Two of these blocks, facing each other, carry the hinge of a sensor arm on a robot car's steered axle. Take the mounting plate's top face and the car's centre line as datum. The hinge pin is 3 mm thick, lies crosswise 5.5 mm above the plate and ends 13 mm from the centre line. It is fixed in the arm's 16.8 mm wide tongue and turns in the blocks from −12.5° to +15°. In line with the pin, the plate has an M3 clearance hole 18.5 mm out and a 2.5 mm dowel 24.5 mm out that stands 4 mm proud. Outside the tongue, the arm begins 13 mm ahead of the pin. If the arm catches while the servo pushes with 1 N m, each pin end is loaded with 47 N fore and aft. Two are needed a year.

Each block is a slow plain bearing, so steel can turn directly in plastic. Polycarbonate is tough enough for knocks and mills from a small block.

The inner face stands 8.5 mm from the centre line and leaves the tongue 0.1 mm of play. The pin enters 4.5 mm into a blind hole 3.1 mm wide and 5.5 mm deep. It cannot bottom, and the two blocks together keep it from drifting out. At 47 N the hole's wall sees under 4 MPa.

The block measures 13 × 19.5 × 10 mm. That leaves about 3 mm of material over the pin, and the arm's edge stays clear ahead. One M3 screw clamps it through a 3.4 mm hole. The dowel enters a 2.6 mm hole, 4.5 mm deep, and stops the block from turning about that screw, which would bind the pin.

The part in build123d (millimetres):

```python
"""Hinge block. Origin under the middle of its inner face."""

from build123d import *

LEAD_IN = 0.3
M3_CLEAR = 3.4
DOWEL_D = 2.5
CLEARANCE = 9.5
DECK_T = 3
DECK_Z = CLEARANCE + DECK_T
PLATE_T = 2
PLATE_Z = DECK_Z + PLATE_T
HINGE_Z = 20
PIN_D = 3
BLOCK_L = 13
BLOCK_W = 19.5
BLOCK_H = 10
BLOCK_SCREW, BLOCK_DOWEL, BLOCK_PIN_DEPTH = 10, 16, 5.5  # from the block's inner face
DOWEL_DEPTH = 4.5
PLAY = 0.1

with BuildPart() as block:
    with BuildSketch():
        RectangleRounded(BLOCK_L, BLOCK_W, 1.5, align=(Align.CENTER, Align.MIN))
    extrude(amount=BLOCK_H)
    with Locations((0, BLOCK_SCREW)):
        Hole(M3_CLEAR / 2)
    with Locations((0, BLOCK_DOWEL)):
        Hole((DOWEL_D + PLAY) / 2, DOWEL_DEPTH)
    with Locations(Plane.XZ):
        with Locations((0, HINGE_Z - PLATE_Z)):
            CounterSinkHole((PIN_D + PLAY) / 2, (PIN_D + PLAY) / 2 + LEAD_IN, BLOCK_PIN_DEPTH, 90)  # the hinge pin turns here

result = block.part
```
